An encoder cable leaves the top of a motor and must turn forward, sealed to IP65. Datum: centre of the cable hole in a flat seat; heights are above the seat.

- Shallow walls stand 8.8 mm ahead of the hole and 7.5 mm to one side; the seat ends 9 mm behind it.
- Hole 6 mm, lined by a rubber grommet whose flange is 6.8 mm across and 0.8 high. An O-ring 7 x 1 lies round it.
- Four blind M2 threads, 4.5 mm ahead and behind, 5 mm to each side; washers 4.5 mm across.
- Cable: 6 mm jacket, with cores in a 2.4 mm bundle that turn down into the hole.
- Gland nut: M11 x 0.75, collar 14.3 mm across, tightened to 0.6 N m. It presses a rubber sleeve on the end of the thread.
- The motor's body ahead stands up to 1.2 mm above the seat.
- Up to 96 °C; 20,000 a year.

The nut's collar fixes the lowest height for the cable. With the neck's axis at 10 mm, the collar clears the body by 1.65 mm. The whole elbow is then 17 mm high with a 2 mm roof.

Glass-filled PA6 takes the thread and the heat. The upright hollow draws downward and the neck's bore needs a slide. The M11 thread is cut on a lathe, with a groove behind it for the run-out; about 1.8 mm of wall is left there.

The neck's bore is 6.4 mm at its mouth for the jacket. Further in it narrows to a slot 3.2 mm wide, which passes the cores but stops the jacket. Underneath, a recess 0.8 mm deep squeezes the 1 mm O-ring by a fifth against the seat. The recess's wall and the grommet's flange keep the ring in place.

The screws sit on a base 2.7 mm thick. Flutes of 2.45 mm radius in the body above clear their washers.

The part in build123d (millimetres):

```python
"""Signal elbow."""

from math import radians, tan
from build123d import *

gland_depth = 0.8
signal_size = (16, 14.4, 17)
signal_screws = (4.5, 5)
signal_front, signal_back, signal_half = 8.5, 5.4, 6.5
signal_hole_d, signal_ring_d = 6, 7
elbow_base_t = 2.7
elbow_wall = 2
elbow_draft = 1
flute_r = 2.45
m2_clear = 2.3
neck_d = 11
neck_l = 5.2
neck_relief_r, neck_relief_at, neck_relief_l = 5, 0.3, 1.2
signal_neck = (signal_front, 10)
signal_bore = (*signal_neck, 6.5, 1.6, 3.2)
UP = (Align.CENTER, Align.CENTER, Align.MIN)
CUT = Mode.SUBTRACT


def slope(angle):
    return tan(radians(angle))


def four(x, y):
    return [(-x, -y), (x, -y), (x, y), (-x, y)]


def outline(corners, plane=Plane.XY):
    """A sketch through corners (x, y) or (x, y, radius)."""
    with BuildSketch(plane) as sketch:
        Polygon(*[c[:2] for c in corners], align=None)
        for x, y, radius in (c for c in corners if len(c) > 2):
            fillet(sketch.vertices().sort_by_distance((x, y, 0))[0], radius)
    return sketch.sketch


def section(corners):
    """Half a section through the axis, from corners (radius, z)."""
    return outline(corners, Plane.XZ)


def room(profile):
    """The section of what a tool takes out along an inside profile."""
    return section([(0, profile[0][1]), *profile, (0, profile[-1][1])])


def drafted(sketch, amount, angle):
    """A level sketch, extruded along z and narrowing by the draft angle."""
    with BuildPart() as part:
        for face in sketch.faces():
            with BuildPart() as prism:
                extrude(face, amount, dir=(0, 0, 1))
                draft([f for f in prism.faces() if abs(f.normal_at().Z) < 0.01], Plane((0, 0, face.center().Z), z_dir=(0, 0, amount)), angle)
    return part.part


def elbow_plan(front, back, side, screws, chamfer_l, edge_r):
    """An elbow's body seen from above, with a flute for each screw."""
    with BuildSketch(Plane.XY.offset(elbow_base_t)) as sketch:
        with Locations(((back - front) / 2, 0)):
            Rectangle(front + back, 2 * side)
        chamfer(sketch.vertices(), chamfer_l)
        with Locations(*four(*screws)):
            Circle(flute_r, mode=CUT)
        fillet([v for v in sketch.vertices() if any(abs((Vector(v) - Vector(p)).length - flute_r) < 0.01 for p in four(*screws))], edge_r)
    return sketch.sketch


def neck_plane(front, height):
    """Its z is the neck's axis, outward from the elbow's front face."""
    return Plane((-front, 0, height), x_dir=(0, 0, 1), z_dir=(-1, 0, 0))


def neck(front, height):
    with BuildPart() as part:
        revolve(section([(0, -0.6), (neck_d / 2, -0.6), (neck_d / 2, neck_l - 0.5), (neck_d / 2 - 0.5, neck_l), (0, neck_l)]))
    return neck_plane(front, height) * part.part


def neck_relief(front, height):
    """The groove in which a neck's thread runs out."""
    return neck_plane(front, height) * Pos(0, 0, neck_relief_at) * make_ring(neck_relief_r, neck_d / 2 + 0.5, neck_relief_l)


def neck_bore(front, height, depth, way_half, jacket_r):
    """The way through a neck; behind the jacket's end it narrows to a slot for the cores."""
    taper = slope(0.6)
    with BuildPart() as part:
        revolve(room([(jacket_r - (depth + neck_l) * taper, -depth), (jacket_r, neck_l)]))
        for side in (-1, 1):
            extrude(outline([(side * (way_half - depth * taper), -depth), (side * way_half, 0.5), (side * neck_d, 0.5), (side * neck_d, -depth)], Plane.YZ), neck_d, both=True, mode=CUT)
    return neck_plane(front, height) * part.part


def signal_elbow_room():
    with BuildPart() as part:
        top = signal_size[2] - elbow_wall
        revolve(section([(0, 0), (signal_ring_d / 2 + 1.1, 0), (signal_ring_d / 2 + 1.1, gland_depth), (signal_hole_d / 2 + 0.2, gland_depth), (signal_hole_d / 2 - 0.05, top, 1), (0, top)]))
    return part.part


def signal_elbow_moulding():
    long, wide, high = signal_size
    with BuildPart() as part:
        with BuildSketch():
            with Locations(((long / 2 - signal_front - 0.05) / 2, 0)):
                RectangleRounded(long / 2 + signal_front + 0.05, wide, 2)
        extrude(amount=elbow_base_t, taper=elbow_draft)
        add(drafted(elbow_plan(signal_front, signal_back, signal_half, signal_screws, 2.6, 0.65), high - elbow_base_t, elbow_draft))
        fillet(part.faces().sort_by(Axis.Z)[-1].edges(), 0.35)
        add(neck(*signal_neck))
        add(signal_elbow_room(), mode=CUT)
        add(neck_bore(*signal_bore), mode=CUT)
        with Locations(*four(*signal_screws)):
            Cylinder(m2_clear / 2, elbow_base_t, align=UP, mode=CUT)
    return part.part


def make_ring(inner_r, outer_r, high, edge=0):
    with BuildPart() as part:
        with BuildSketch():
            Circle(outer_r)
            Circle(inner_r, mode=CUT)
        extrude(amount=high)
        if edge:
            chamfer(part.edges().filter_by(GeomType.CIRCLE), edge)
    return part.part


with BuildPart() as part:
    add(signal_elbow_moulding())
    add(neck_relief(*signal_neck), mode=CUT)

result = part.part
```
